Inside a hollow shaft in a robot's forearm runs a second, solid one that turns the tool flange. Please design the inner one; 1,000 are needed a year.

Put zero at the hollow shaft's rear end, forward positive. Two plain bushes with 8 mm bore guide the part, from 0 to 10 and from 341 to 351. Behind them a belt pulley with 8 mm bore and 2 mm keyway sits from −21.2 to −1.3. In front come a gear, 353 to 362, whose bore is ground 0.02 mm under 8 mm for a press fit, and a ball bearing with 8 mm bore, 363.5 to 369.5.

It turns at up to 1,350 rpm with 1.1 N m at peak, both ways, and slides 0.5 mm endways. Bushes, gear and bearing all go on from the ends.

Every neighbour has an 8 mm bore, and most must slide along the shaft to their places. So it has no steps at all: a C45 bar faced to 395 mm and ground centreless to 8 mm over its whole length. One pass makes the surface for bushes, bearing and press fit alike, and the gear's undersized bore provides the grip.

The only other feature is a keyway for a 2 × 2 × 10 mm key under the pulley, 1.2 mm deep, starting 1 mm from the rear end. The ends have 0.5 mm chamfers so that bushes are not scored.

Strength is ample: 1.1 N m gives 11 MPa. Stiffness is the price of 8 mm, since over the 373 mm from pulley to gear the rod winds up by about 13 mrad at peak. The gears after it divide that before it reaches the flange.

CAD program (build123d, mm):

```python
"""Drive rod. z points forward; its zero lies 123.5 mm ahead of the hollow shaft's rear end."""

import math
from collections import namedtuple
from build123d import *

Ring = namedtuple("Ring", "bore outside width")
Key = namedtuple("Key", "shaft width height length middle")
LEAD_IN = 0.5
ROD = 8
ROD_ENDS = (-145, 250)
TUBE_BEARING = Ring(15, 24, 5)
DRIVE_KEY = {5: Key(TUBE_BEARING.bore, 3, 3, 8, -107.5), 6: Key(ROD, 2, 2, 10, -139)}


def chamfered(profile):
    """The corners (diameter, z) of a closed half section; a third number chamfers that corner."""
    points = []
    for k, (d, z, *size) in enumerate(profile):
        for other in (profile[k - 1], profile[(k + 1) % len(profile)]) if size else ():
            part = size[0] / math.hypot((other[0] - d) / 2, other[1] - z)
            points.append((d + (other[0] - d) * part, z + (other[1] - z) * part))
        if not size:
            points.append((d, z))
    return points


def half_section(profile):
    return Face(Wire.make_polygon([(d / 2, 0, z) for d, z in chamfered(profile)]))


def turned(profile):
    return Solid.revolve(half_section(profile), 360, Axis.Z)


def drill(*sets):
    """Cuts sets of holes in the part that is being built. Seats get their lead-in."""
    for holes in sets:
        first = holes.steps[0][0]
        mouth = {"sunk": 0.5 * first, "bored": LEAD_IN, "mouth": LEAD_IN, "reamed": 0.3}.get(holes.kind, 0)
        profile, top = [(0, 0)] + ([(first + 2 * mouth, 0)] if mouth else []), mouth
        for d, depth in holes.steps:
            profile += [(d, -top), (d, -depth)]
            top = depth
        cutter = turned(profile + [(0, -top)])
        add([holes.plane * Pos(x, y) * cutter for x, y in holes.points], mode=Mode.SUBTRACT)


def cut(*solids):
    for solid in solids:
        add(solid, mode=Mode.SUBTRACT)


def key_floor(key):
    """DIN 6885: from the axis to the floor of the shaft's keyway."""
    return key.shaft / 2 - {2: 1.2, 3: 1.8, 5: 3, 7: 4}[key.height]


def key_seat(key):
    return Plane((key_floor(key), 0, key.middle), x_dir=(0, 0, 1), z_dir=(1, 0, 0))


def make_key(key):
    with BuildPart() as part:
        with BuildSketch():
            SlotOverall(key.length, key.width)
        extrude(amount=key.height)
    return part.part


ROD_PROFILE = [(0, ROD_ENDS[0]), (ROD, ROD_ENDS[0], LEAD_IN), (ROD, ROD_ENDS[1], LEAD_IN), (0, ROD_ENDS[1])]
profile = ROD_PROFILE
key = DRIVE_KEY[6]
holes = ()

with BuildPart() as part:
    revolve(half_section(profile))
    cut(key_seat(key) * make_key(key))
    drill(*holes)

result = part.part
```
